A removable 2 mm cover of less than 2 kg closes each wheel bay of a shop carrier, and this part backs the cover's edge where it meets the 3 mm end wall. From the wall's middle and the ground (mm), the opening starts at 188 and runs out to the corner, its top is at 267 and its upper inner corner has a 50 radius; the cover leaves a 1.5 seam there and has 4.5 mm holes at (252, 258), (197, 203) and (197, 61). The floor's top at 35 and the side wall's inner face at 387 limit the room, the cover comes off at every wheel check, and the 160 pieces a year go equally to left-hand and right-hand openings.

Because the cover comes off often, its threads must last and must stay on the carrier. I cut a strip of 4 mm DC01 that follows the opening and weld it behind the wall. An M4 thread has nearly six turns in it.

The strip is 16 wide: 10 lap behind the wall for the weld, and 6 show in the opening to back the cover's edge and close the seam. The screws sit further in than that, so each gets a round lug of 9 mm radius. The cover lies against the strip, 1 mm below the wall's face, where its edge can't catch.

It starts at the floor's top and stops 8 mm short of the side wall. Being flat, with threads right through, it fits the opposite hand when turned over.

CAD program (build123d, mm):

```python
"""End seat."""

from build123d import *

BODY_W = 780
SKIRT = 30
SHELL_T = 3
HALF_W = BODY_W / 2
INNER_W = HALF_W - SHELL_T
COVER_TOP = 267
COVER_R = 50
COVER_END = 188
COVER_END_SCREWS = [(252, 258), (197, 203), (197, 61)]
SEAT_T, SEAT_LAP, SEAT_LIP, SEAT_LUG = 4, 10, 6, 9  # strip behind each opening
PLATE_T = 5
FLOOR_TOP = SKIRT + PLATE_T


def near(shapes, *points):
    """Of these vertices or edges, the one nearest each point."""
    return [min(shapes, key=lambda s: (s.center() - Vector(p)).length) for p in points]


def holes(points, d):
    """Round holes in the open sketch."""
    with Locations(*points):
        Circle(d / 2, mode=Mode.SUBTRACT)


def wheel_opening(begin, end, inset=0):
    """The opening for a wheel cover, from begin outward, made smaller by inset."""
    with BuildSketch() as opening:
        with Locations((begin + inset, 0)):
            Rectangle(end - begin - inset, COVER_TOP - inset, align=Align.MIN)
        fillet(near(opening.vertices(), (begin, COVER_TOP)), COVER_R - inset)
    return opening.sketch


begin = COVER_END
end = INNER_W - 8
screws = COVER_END_SCREWS

with BuildPart() as seat:
    with BuildSketch():
        add(wheel_opening(begin, end, -SEAT_LAP))
        add(wheel_opening(begin, end, SEAT_LIP), mode=Mode.SUBTRACT)
        Rectangle(2 * end, 2 * FLOOR_TOP, mode=Mode.SUBTRACT)
        with Locations(*screws):
            Circle(SEAT_LUG)
        holes(screws, 4)
    extrude(amount=SEAT_T / 2, both=True)

result = seat.part
```
